Inside a robot's upper arm lies the elbow motor, with its end standing out of the arm's side. Design the lid for it.

Origin is the motor's axis on the arm's flat pad; y points to the elbow. The motor's opening is 68 × 65 mm. A window 44 mm wide runs from it down to y = −68, so that a hand reaches the motor's plugs. The motor's 60 mm square body stands 2 mm above the pad and its Ø44 end 22 mm; nothing stands out of the window. M4 threads are at (±42, ±20) and (0, −77). The pad's face is 98 × 75 mm round the motor, with a 62 mm wide tongue down to y = −84. Toward the elbow a shallow arc cuts its edge back to y = 36 at the middle, and the forearm's round end turns past at y = 40.

The lid closes on a gasket, 0.8 mm when tight, against 2 kPa, at worst 10. Overspray and solvent outside. 300 a year.

One lid closes both openings, so there is one joint to seal. It has two heights: 29 mm over the motor, which leaves 2.8 mm above its end, and 12 mm over the window, where nothing stands out.

The main part is 98 × 75 mm and the tail 62 mm wide, ending at y = −84. Both follow the pad's edge, and the wall is 5 mm thick. At the arc the lid stands 1.5 mm over the edge, where 3.5 mm of the gasket's width still bears, and it clears the forearm by 2.5 mm.

It is sand cast in A356, which keeps the moving arm light and needs only a pattern. The sides have 3° of draft and the upper edges are rounded, 9 mm on the main part and 2 mm on the tail. The five M4 × 16 screws bear 8 mm above the joint, in grooves cast into the sides. At 10 kPa the lid lifts with about 100 N, or 20 N a screw.

The part in build123d (millimetres):

```python
"""Motor cover. z = 0 is its joint face, which the gasket holds 0.8 mm above the arm's pad."""

from functools import cache
from math import acos, atan2, cos, degrees, hypot, pi, radians, sin, sqrt, tan
from typing import NamedTuple
from build123d import *

ARM_LENGTH = 520
COVER_WALL = 5
SPOT_FACE = 1
GASKET_GAP = 0.8
LEAD_IN = 0.5
PITCH = {3: 0.5, 4: 0.7, 5: 0.8, 6: 1.0, 8: 1.25, 10: 1.5, 12: 1.75, 16: 1.5, 25: 1.5}  # M16 and M25 are gland threads, EN 60423
TAP_DRILL = {3: 2.5, 4: 3.3, 5: 4.2, 6: 5.0, 8: 6.8, 10: 8.5, 12: 10.2, 16: 14.5, 25: 23.5}
CLEARANCE = {3: 3.4, 4: 4.5, 5: 5.5, 6: 6.6, 8: 9, 10: 11}
HEAD = {3: 5.5, 4: 7, 5: 8.5, 6: 10, 8: 13, 10: 16}  # ISO 4762
UP = FRONT = RIGHT = 1
DOWN = BACK = LEFT = -1


def face_y(y):
    return Plane((0, y, 0), (1, 0, 0), (0, -1, 0))


def face_z(z):
    return Plane.XY.offset(z)


def polar(r, angle, centre=(0, 0)):
    return centre[0] + r * cos(radians(angle)), centre[1] + r * sin(radians(angle))


def grid(us, vs):
    return [(u, v) for u in us for v in vs]


class Holes(NamedTuple):
    """Drilled holes whose mouths lie on a plane and open toward its side `way`."""
    on: Plane
    way: int
    at: list
    d: float
    depth: float
    tap: float = 0
    tap_depth: float = 0
    kind: str = "drill"  # drill, ream, counterbore or countersink


class Seat(NamedTuple):
    """A bored H7 recess with a lead-in."""
    on: Plane
    way: int
    d: float
    depth: float
    at: tuple = (0, 0)
    lead: float = LEAD_IN


class Pocket(NamedTuple):
    on: Plane
    way: int
    at: tuple
    width: float
    height: float
    corner: float
    depth: float


class Screws(NamedTuple):
    """A screwed joint: the threads start on the plane, the heads bear `grip` off it toward `way`."""
    on: Plane
    way: int
    at: list
    d: int
    length: int
    grip: float
    standard: str = "ISO4762"

    def tapped(self, through=0):
        thread = through or round(self.length - self.grip + 1.5 * PITCH[self.d] + 0.05, 1)
        return Holes(self.on, self.way, self.at, TAP_DRILL[self.d], through or thread + 2 * PITCH[self.d], self.d, thread)

    def clear(self):
        return Holes(self.on, -self.way, self.at, CLEARANCE[self.d], self.grip)

    def sunk(self, depth):
        return Holes(self.on.offset(self.way * (self.grip + depth)), self.way, self.at, HEAD[self.d] + 1, depth, kind="counterbore")

    def countersunk(self):
        return Holes(self.on.offset(self.way * self.grip), self.way, self.at, 2.3 * self.d, 1.15 * self.d, kind="countersink")

    def at_z(self, z, way=UP):
        """The same joint in a piece's own frame."""
        return self._replace(on=face_z(z), way=way)

    def places(self):
        return [spot(self.on.offset(self.way * self.grip), self.way, p).location for p in self.at]


def spot(on, way, at=(0, 0)):
    return Plane(on.from_local_coords(at), on.x_dir, on.z_dir * way)


BELT_PITCH = 3
BELT_CORD = 0.38


class Pulley(NamedTuple):
    teeth: int
    width: float
    flange: float
    hub: float
    length: float
    bore: float
    key: int
    set_screw: int = 0

    @property
    def radius(self):
        return self.teeth * BELT_PITCH / (2 * pi) - BELT_CORD


def centre_distance(belt, a, b):
    span = belt - BELT_PITCH * (a.teeth + b.teeth) / 2
    return round((span + sqrt(span ** 2 - 8 * (a.radius - b.radius) ** 2)) / 4, 2)


J3_MOTOR_PULLEY, J3_PULLEY = Pulley(34, 10, 36, 26, 18.5, 14, 5, 4), Pulley(48, 10, 50, 48, 20, 38, 3, 4)
J3_BELT = 315
J3_MOTOR_Z = ARM_LENGTH - centre_distance(J3_BELT, J3_PULLEY, J3_MOTOR_PULLEY)
MOTOR_PAD, MOTOR_PAD_Y, MOTOR_COVER_HEIGHT = (98, 75), 46, 29
PLUG_TAIL = (62, 84)
PLUG_TAIL_HEIGHT = 12
MOTOR_COVER_SCREWS = Screws(face_y(MOTOR_PAD_Y), LEFT, grid((-42, 42), (J3_MOTOR_Z - 20, J3_MOTOR_Z + 20)) + [(0, J3_MOTOR_Z - PLUG_TAIL[1] + 7)], 4, 16, 8.8)


def outline(*corners):
    """A face through corners (u, v) or (u, v, radius)."""
    points, turns = [Vector(*c[:2]) for c in corners], []
    for k, (corner, p) in enumerate(zip(corners, points)):
        a, b = (points[k - 1] - p).normalized(), (points[(k + 1) % len(points)] - p).normalized()
        if len(corner) == 2:
            turns.append([p])
            continue
        half, r = acos(a.dot(b)) / 2, corner[2]
        turns.append([p + a * (r / tan(half)), p + (a + b).normalized() * (r / sin(half) - r), p + b * (r / tan(half))])
    return closed(turns)


def closed(turns):
    """Points and three-point arcs, linked by lines."""
    edges = []
    for turn, after in zip(turns, turns[1:] + turns[:1]):
        if len(turn) == 3:
            edges.append(Edge.make_three_point_arc(*turn))
        if (Vector(turn[-1]) - Vector(after[0])).length > 1e-6:
            edges.append(Edge.make_line(turn[-1], after[0]))
    face = Face(Wire(edges))
    return face if face.normal_at().Z > 0 else closed([turn[::-1] for turn in turns[::-1]])


def hull(*circles):
    """A taut band round circles (u, v, radius), given anticlockwise."""
    leave = [degrees(atan2(b[1] - a[1], b[0] - a[0]) - acos((a[2] - b[2]) / hypot(b[0] - a[0], b[1] - a[1]))) for a, b in zip(circles, circles[1:] + circles[:1])]
    return closed([[polar(c[2], leave[k - 1] + (leave[k] - leave[k - 1]) % 360 * f, c) for f in (0, 0.5, 1)] for k, c in enumerate(circles)])


def oblong(at, width, height, corner=0):
    return outline(*[(at[0] + u * width / 2, at[1] + v * height / 2, corner)[:3 if corner else 2] for u, v in ((-1, -1), (1, -1), (1, 1), (-1, 1))])


def drafted(face, height, draft, edge=0):
    """A sketch drawn up (or down) with draft, its far edge rounded."""
    solid = Solid.extrude_taper(face, (0, 0, abs(height)), draft) if draft else Solid.extrude(face, (0, 0, abs(height)))
    if edge:
        solid = solid.fillet(edge, solid.faces().sort_by(Axis.Z)[-1].edges())
    return solid if height > 0 else solid.mirror(Plane.XY)


def pad(face, on, height, draft=0, edge=0, mode=Mode.ADD):
    add(drafted(face, height, draft, edge).moved(on.location), mode=mode)


def cut(face, on, height, draft=0, edge=0):
    pad(face, on, height, draft, edge, Mode.SUBTRACT)


def turned(*profile, on=Plane.XY, mode=Mode.ADD):
    """Revolves corners (radius, height) about the plane's normal."""
    revolve(outline(*profile).moved(on.location * Plane.XZ.location), Axis(on.origin, on.z_dir), mode=mode)


def machine(*features):
    """Cuts seats, pockets and holes."""
    for f in features:
        if isinstance(f, Seat):
            r = f.d / 2
            mouth = [(r, -f.lead), (r + f.lead, 0)] if f.lead else [(r, 0)]
            turned((0, -f.depth), (r, -f.depth), *mouth, (0, 0), on=spot(f.on, f.way, f.at), mode=Mode.SUBTRACT)
        elif isinstance(f, Pocket):
            cut(oblong(f.at, f.width, f.height, f.corner), f.on, -f.way * f.depth)
        elif f.kind == "countersink":
            add([Solid.make_cone(f.d / 2, 0, f.depth, spot(f.on, -f.way, p)) for p in f.at], mode=Mode.SUBTRACT)
        else:
            for d, depth in ((f.d, f.depth), (f.tap, f.tap_depth)):
                if d:
                    add([Solid.make_cylinder(d / 2, depth, spot(f.on, -f.way, p)) for p in f.at], mode=Mode.SUBTRACT)


def flutes(screws, rim, height, wall=0):
    """The grooves down a cover's side in which its screws sit; with `wall`, the ribs that back them inside."""
    for p in screws.at:
        out = (rim.outer_wire().distance_to_with_closest_points(Vector(*p))[1] - Vector(*p)).normalized() * 14
        r = HEAD[screws.d] / 2 + 0.75 + wall + (height + 1 - screws.grip) * tan(radians(1))
        seat = -2 if wall else int(screws.grip) + SPOT_FACE
        cut(hull((*p, r), (p[0] + out.X, p[1] + out.Y, r)), face_z(height + 1), seat - height - 1, 1)


def cover_holes(screws):
    return screws.at_z(-GASKET_GAP).clear(), screws.at_z(-GASKET_GAP).sunk(SPOT_FACE)


def cup(body):
    """A cover as cast: its body less the same body a wall further in."""
    with BuildPart() as part:
        add(body())
        add(body(COVER_WALL), mode=Mode.SUBTRACT)
    return part.part


def centred(screws, centre):
    return screws._replace(at=[(u - centre[0], v - centre[1]) for u, v in screws.at])


MOTOR_COVER_JOINT = centred(MOTOR_COVER_SCREWS, (0, J3_MOTOR_Z))


def motor_cover_body(wall=0):
    with BuildPart() as part:
        pad(oblong((0, 0), MOTOR_PAD[0] - 2 * wall, MOTOR_PAD[1] - 2 * wall, 12 - wall), Plane.XY, MOTOR_COVER_HEIGHT - wall, 3, 9 - wall)
        tail = (0, -PLUG_TAIL[1] / 2)
        pad(oblong(tail, PLUG_TAIL[0] - 2 * wall, PLUG_TAIL[1] - 2 * wall, 12 - wall), Plane.XY, PLUG_TAIL_HEIGHT - wall, 3, 2)
        flutes(MOTOR_COVER_JOINT._replace(at=MOTOR_COVER_JOINT.at[:-1]), oblong((0, 0), *MOTOR_PAD), MOTOR_COVER_HEIGHT, wall)
        flutes(MOTOR_COVER_JOINT._replace(at=MOTOR_COVER_JOINT.at[-1:]), oblong(tail, *PLUG_TAIL), PLUG_TAIL_HEIGHT, wall)
    return part.part


@cache
def make_motor_cover():
    with BuildPart() as part:
        add(cup(motor_cover_body))
        machine(*cover_holes(MOTOR_COVER_JOINT))
    return part.part


def through(screws, thickness):
    return screws.at_z(thickness).tapped(thickness)


result = make_motor_cover()
```
